Under the display of a robotic mower, a collar of the outer deck comes down toward the flat top of the sealed inner lid. A cable slot passes the lid inside this collar. Design the seal between the two.

1. The collar's lower edge is a rounded rectangle, 86.8 x 80.8 mm inside with 15.4 mm corners, and 2 mm wide.
2. Screwed down, that edge stands 2 mm above the lid. The gap can vary by a few tenths.
3. The cable slot is 30 x 14 mm. Its middle lies 25 mm from the collar's middle, along the 80.8 mm side, and it must stay open.
4. The screws sit outside the collar, so the seal must close at low force.
5. Rain and hosing, IP45, for the life of the mower.
6. 20,000 a year.

Low force and a gap that varies call for soft closed-cell EPDM foam rather than solid rubber. A 3 mm sheet squeezed to 2 mm gives up a third of its thickness, so a few tenths of error still leave it tight.

The gasket is a plain frame, 94 x 88 mm outside with a band 5 mm wide. The collar's 2 mm edge lands near the middle of the band, with about 1.4 mm to spare inside and 1.6 mm outside, so it still seals if the frame is stuck down slightly off. The corners, 19 mm outside and 14 mm inside, run parallel to the collar's. The opening of 84 x 78 mm leaves the cable slot free by 7 mm.

A flat frame of one thickness is cut from sheet with a steel-rule die, which costs little. It is glued to the lid, so it stays in place when the deck comes off.

CAD program (CadQuery, mm):

```python
"""Display gasket."""

import cadquery as cq

FOAM = 3
DISPLAY_W = 86
DISPLAY_L = 80
DISPLAY_R = 15


def seal_frame(width, length, radius, band, thick):
    outer = cq.Workplane("XY").rect(width, length).extrude(thick).edges("|Z").fillet(radius)
    inner = (
        cq.Workplane("XY")
        .rect(width - 2 * band, length - 2 * band)
        .extrude(thick)
        .edges("|Z")
        .fillet(max(radius - band, 2))
    )
    return outer.cut(inner)


# width, length, corner radius, band, thickness
result = seal_frame(DISPLAY_W + 8, DISPLAY_L + 8, DISPLAY_R + 4, 5, FOAM)
```
